The throwing head of a table tennis robot can be turned by hand about its bore. Two of these parts, on opposite sides, keep it on the collar it turns on. Datum: the bore's axis and the head's flat back.

- Collar: a flange 3 thick and 34 in radius lies against the head's back. Over part of its circle it is cut back to a radius of 31. Behind the flange the collar's body has a radius of 26.6.
- The head offers, for each part, two bosses for 2.9 mm tapping screws, 3.3 high, on a radius of 40 and 40 degrees apart.
- The head must turn 90 degrees each way without binding, and not rattle.
- Load: about 22 N pulling the flange away from the head, from a knock and a sprung detent.
- Indoors. 8,000 a year.

The flange has to be trapped but free, and the bosses already set the gap: 3.3 against a 3 mm flange. So the keeper can be a flat plate with no step. At 8,000 a year a small compound die pays, piercing and blanking it in one stroke from 1.5 mm galvanised steel.

It is a piece of a ring. The inner edge has a radius of 27.3, which clears the turning body by 0.7 and covers the flange by 6.7 mm. Where the flange is cut back, 3.7 mm of cover is left, still enough to hold it. The outer edge is at 45, and the ends lie 8 degrees beyond the two 3.2 mm holes. The corners are rounded 2.

With 22 N on the inner edge, about 10 mm inside the screws, the plate sees roughly 20 MPa across its holes. It hardly bends, so the gap stays as the bosses set it.

The part in FreeCAD (millimetres):

```python
"""Roll keeper. Origin on the bore's axis, in the face away from the head; z runs toward the head, whose flat back is at z = 4.8."""

import math
import FreeCAD as App
import Part
from FreeCAD import Vector

CLEAR_D = 3.2
BORE_D = 44
SHELL_WALL = 2
COLLAR_WALL = 2.5
KEEPER_R = 40
KEEPER_ANGLES = (25, 65)
KEEPER_T = 1.5


def polar(radius, angle):
    return Vector(radius * math.cos(math.radians(angle)), radius * math.sin(math.radians(angle)), 0)


def arc_band(r0, r1, start, end):
    """Part of a ring, from angle to angle."""
    middle = (start + end) / 2
    return Part.Face(Part.Wire([
        Part.LineSegment(polar(r0, start), polar(r1, start)).toShape(),
        Part.Arc(polar(r1, start), polar(r1, middle), polar(r1, end)).toShape(),
        Part.LineSegment(polar(r1, end), polar(r0, end)).toShape(),
        Part.Arc(polar(r0, end), polar(r0, middle), polar(r0, start)).toShape(),
    ]))


TUBE_D = BORE_D + 2 * SHELL_WALL
KEEPER_SCREWS = [polar(KEEPER_R, angle) for angle in KEEPER_ANGLES]

band = arc_band(TUBE_D / 2 + COLLAR_WALL + 0.8, KEEPER_R + 5, KEEPER_ANGLES[0] - 8, KEEPER_ANGLES[1] + 8)
keeper = band.extrude(Vector(0, 0, KEEPER_T))
corners = [e for e in keeper.Edges if e.BoundBox.ZLength > KEEPER_T / 2]
keeper = keeper.makeFillet(2, corners)

for at in KEEPER_SCREWS:
    keeper = keeper.cut(Part.makeCylinder(CLEAR_D / 2, KEEPER_T + 2, at - Vector(0, 0, 1)))

result = keeper
Part.show(result)
```
